A blue lamp inside a small drone's nose has to show the pilot which way the craft faces, at dusk and at 30 m. Please design the piece that lets its light out on the right side.

Measure x to the right of the centreline, y forward from midway between the front and rear arm hinges, and z from the ground.

The top shell is 1.1 mm thick there and has a teardrop window with corners at (11.8, 68.8), (16, 58.5), (20.4, 51.3), (24.8, 50.8) and (21, 62.3). The skin bends across the window: at y 58 it falls from about z 49 at x 18 to z 45 at x 23. Inboard of the bend it sinks into a flute, 1.5 mm deep at x 13, and is already about 0.5 mm low at the window's edge. The piece goes in from inside, before the shell is closed. Below it the frame's nose band, 1.7 mm thick, ends at z 41.8. The lamp sits on a board whose top is at z 39, near (18, 58).

It must not be pushed out, or in, by a finger or a crash. 100,000 a year.

The piece must pass light, take knocks and follow a doubly curved skin, so it is tinted polycarbonate, injection moulded.

The outer part fills the teardrop window. Its sides are up to 3 mm high and would drag in the mould if they were upright, so they taper by 1° toward the face. The clearance is about 0.08 mm at its tightest, at the shell's inner face on the outboard side. At the skin it is 0.11 to 0.14 mm outboard and grows to 0.2 mm inboard, where the window's edge lies up to 5 mm higher. The face bridges the bend in the skin with one smooth curve and stands about 0.75 mm proud at its middle, and 1.3 mm at its inboard edge beside the flute, so the lens reads as one drop and not as a creased patch.

Behind the window a flange reaches 1 mm past the edge on the inboard side and at both ends. Along the outboard edge, between about y 52 and 65, the nose's side leaves room for less: 0.7 mm at most, and 0.15 mm near y 61. It lies 0.05 mm under the shell's inner face, which leaves room for glue, and is about 1.1 mm thick, but 2 mm at the gate. The flange keeps the lens from coming out, by its inboard side and its ends and hardly by the narrow stretch, and the glue holds it against a push inward. The flange stops at z 42 and is trimmed 1.7 mm inside the nose's outline, so it clears the frame's band when the shell closes. The gate sits on this flange, where its mark is hidden.

The outer part is about 3 mm thick, and a flange of 1.1 mm freezes before the plastic behind it is packed, which leaves sink marks in the face. So the flange is thickened downward to 2 mm where the gate enters, for 6 mm along the inboard side, and the thickening runs on for about 2 mm under the outer part. The undersides of the two are level elsewhere, so a thicker flange alone would still feed the outer part through a neck of 1.1 mm. The price is a narrow strip that lets a little less of the lamp's light through.

CAD program (CadQuery, mm):

```python
"""Right lens."""

import math
import cadquery as cq

WALL = 1.1
DRAFT = 1
NOSE_SEAM = 41.8
CHEEK_Y = 13
NOSE_PLAN = [(18.5, CHEEK_Y, 0), (27.4, 21, 4), (27.4, 54, 28), (18.2, 69.2, 16), (0, 74.5, 40)]
BAND_WALL = 1.7
ROOF = [
    # y   height crown  fall  valley crest crest valley ridge flute flute
    (-47, 43.4, 0.0038, 1.00, 4.5, 7.0, 11.0, 14.0, 19.3, 0.0, 0.0),
    (-32, 44.9, 0.0038, 1.00, 4.5, 7.0, 11.5, 14.5, 19.3, 0.0, 0.0),
    (-7, 47.4, 0.0034, 1.00, 5.0, 7.0, 14.0, 16.0, 19.3, 0.0, 0.0),
    (13, 49.4, 0.0032, 0.60, 5.7, 6.7, 16.8, 17.6, 19.0, 0.0, 0.0),
    (22, 50.3, 0.0032, 0.72, 5.8, 6.7, 17.6, 18.4, 19.3, 0.0, 0.0),
    (30, 51.0, 0.0032, 0.90, 5.7, 6.6, 16.6, 18.2, 20.0, 0.1, 0.4),
    (40, 51.5, 0.0030, 1.05, 5.4, 6.4, 14.2, 17.2, 20.5, 0.4, 1.0),
    (50, 51.1, 0.0026, 1.05, 5.0, 6.0, 11.3, 15.4, 20.3, 0.7, 1.4),
    (58, 49.8, 0.0028, 0.76, 4.4, 5.4, 8.5, 13.0, 17.8, 0.8, 1.5),
    (65, 47.6, 0.0045, 0.54, 3.7, 4.6, 6.2, 10.6, 14.2, 0.8, 1.3),
    (70, 45.2, 0.0070, 0.38, 3.0, 3.8, 4.8, 8.5, 11.4, 0.6, 0.9),
    (75, 41.6, 0.0080, 0.35, 2.3, 3.0, 3.8, 6.5, 9.0, 0.3, 0.3),
]
ROOF_STATIONS = [-47, -38, -29, -20, -12, -4, 3, 10, 16, 22, 28, 34, 40, 45, 50, 54, 58, 62, 65, 68, 70.5, 73, 75]
LENS_PLAN = [(11.8, 68.8, 0.5), (16, 58.5, 14), (20.4, 51.3, 1), (24.8, 50.8, 1.2), (21, 62.3, 14)]
LENS_FLANGE, LENS_BULGE = 1, [(49, 0.2), (53, 0.5), (57, 0.75), (61, 0.75), (64.5, 0.6), (67.5, 0.4), (70, 0.2)]
GATE_PLAN, GATE_T = [(13.3, 60.5), (16, 55.2), (19.5, 56.9), (16.8, 62.2)], 2  # where the flange is thicker, to feed the outer part


def tan(degrees):
    return math.tan(math.radians(degrees))


def both_sides(half):
    """The whole outline of a plan that is given by its right half."""
    return half + [(-x, y, r) for x, y, r in reversed(half) if x]


def outline(corners, inset=0, z=0):
    """A closed wire through corners (x, y, radius) that run anticlockwise, moved in by inset."""
    turns = []
    for k, (x, y, *radius) in enumerate(corners):
        here = cq.Vector(x, y, z)
        into = (here - cq.Vector(*corners[k - 1][:2], z)).normalized()
        out = (cq.Vector(*corners[(k + 1) % len(corners)][:2], z) - here).normalized()
        bend = math.atan2(into.cross(out).z, into.dot(out))
        inward = cq.Vector(-into.y - out.y, into.x + out.x, 0).normalized()
        here = here + inward * (inset / math.cos(bend / 2))
        if radius and radius[0]:
            r = max(radius[0] - math.copysign(1, bend) * inset, 0.2)
            leg, sag = r * math.tan(abs(bend) / 2), math.copysign(r / math.cos(bend / 2) - r, bend)
            turns.append([here - into * leg, here + inward * sag, here + out * leg])
        else:
            turns.append([here])
    edges = []
    for turn, following in zip(turns, turns[1:] + turns[:1]):
        if len(turn) == 3:
            edges.append(cq.Edge.makeThreePointArc(*turn))
        edges.append(cq.Edge.makeLine(turn[-1], following[0]))
    return cq.Wire.assembleEdges(edges)


def loft(sections, ruled=False):
    return cq.Workplane(obj=cq.Solid.makeLoft(sections, ruled))


def prism(corners, z0, z1, draft=DRAFT, inset=0):
    """An outline at z0, drawn to z1 and narrowing on the way by draft."""
    return loft([outline(corners, inset, z0), outline(corners, inset + abs(z1 - z0) * tan(draft), z1)], ruled=True)


def roof_row(y):
    """The row of ROOF at y, on curves that pass through the given rows without overshoot."""
    rates = [[(v - u) / (b[0] - a[0]) for u, v in zip(a, b)] for a, b in zip(ROOF, ROOF[1:])]
    slopes = [rates[0], *([2 * p * q / (p + q) if p * q > 0 else 0 for p, q in zip(a, b)] for a, b in zip(rates, rates[1:])), rates[-1]]
    k = max(0, min(sum(row[0] <= y for row in ROOF) - 1, len(ROOF) - 2))
    step = ROOF[k + 1][0] - ROOF[k][0]
    t = (y - ROOF[k][0]) / step
    weights = ((1 + 2 * t) * (1 - t) ** 2, t * t * (3 - 2 * t), t * (1 - t) ** 2 * step, t * t * (t - 1) * step)
    return [sum(w * v for w, v in zip(weights, four)) for four in zip(ROOF[k], ROOF[k + 1], slopes[k], slopes[k + 1])]


def roof_height(x, y, depth=0):
    """The roof without its flutes, or the face that lies depth under it."""
    if depth:
        rise = math.hypot(1, (roof_height(x + 1, y) - roof_height(x - 1, y)) / 2, (roof_height(x, y + 1) - roof_height(x, y - 1)) / 2)
        return roof_height(x, y) - depth * rise
    row = roof_row(y)
    cheek = max(abs(x) - row[8], 0)
    return row[1] - row[2] * x * x - row[3] * (0.5 * cheek + 0.075 * cheek**2)


def roof(depth):
    """All that lies under the fluted roof, lowered by depth."""
    sections = []
    for y in ROOF_STATIONS:
        row = roof_row(y)
        creases = list(zip([0, *row[4:9], row[8] + 10], [0, row[9], 0, 0, row[10], 0, 0]))
        creases = [(-x, sink) for x, sink in creases[:0:-1]] + creases
        at = lambda x, sink: cq.Vector(x, y, roof_height(x, y, depth) - sink)
        edges = [
            cq.Edge.makeSpline([at(*a), at((a[0] + b[0]) / 2, (a[1] + b[1]) / 2), at(*b)], parameters=[0, 0.5, 1])
            for a, b in zip(creases, creases[1:])
        ]
        foot = [at(*creases[-1]), cq.Vector(32, y, 20), cq.Vector(-32, y, 20), at(*creases[0])]
        sections.append(cq.Wire.assembleEdges(edges + [cq.Edge.makeLine(a, b) for a, b in zip(foot, foot[1:])]))
    return loft(sections)


def lens_window(inset=0):
    return prism(LENS_PLAN, NOSE_SEAM - 4, 54, 0, inset)


def lens_crown():
    """All that lies under the lens's smooth face, which bridges the roof's ridge."""
    sections = []
    for y, proud in LENS_BULGE:
        ridge = roof_row(y)[8]
        top = [cq.Vector(ridge + d, y, roof_height(ridge + d, y, -proud)) for d in (-4.5, -2, 2, 5, 8)]
        foot = [top[-1], cq.Vector(top[-1].x, y, 30), cq.Vector(top[0].x, y, 30), top[0]]
        sections.append(cq.Wire.assembleEdges([cq.Edge.makeSpline(top), *(cq.Edge.makeLine(a, b) for a, b in zip(foot, foot[1:]))]))
    return loft(sections)


def make_right_lens():
    lens = lens_crown().intersect(prism(LENS_PLAN, NOSE_SEAM, 54, DRAFT, 0.06))  # 0.08 at the lowest edge of the shell's window
    flange = (
        roof(WALL + 0.05)
        .intersect(lens_window(-LENS_FLANGE))
        .intersect(prism(both_sides(NOSE_PLAN), NOSE_SEAM + 0.2, 54, 0, BAND_WALL))
    )
    underside = roof(2 * WALL + 0.05)
    below_seam = cq.Workplane("XY").box(100, 200, NOSE_SEAM + 0.2, centered=(True, True, False))
    return (
        lens.union(flange)
        .cut(underside.translate((0, 0, WALL - GATE_T)))  # the underside at the gate
        .cut(underside.cut(prism(GATE_PLAN, 50, NOSE_SEAM)))  # and all round it
        .cut(below_seam)
    )


result = make_right_lens()
```
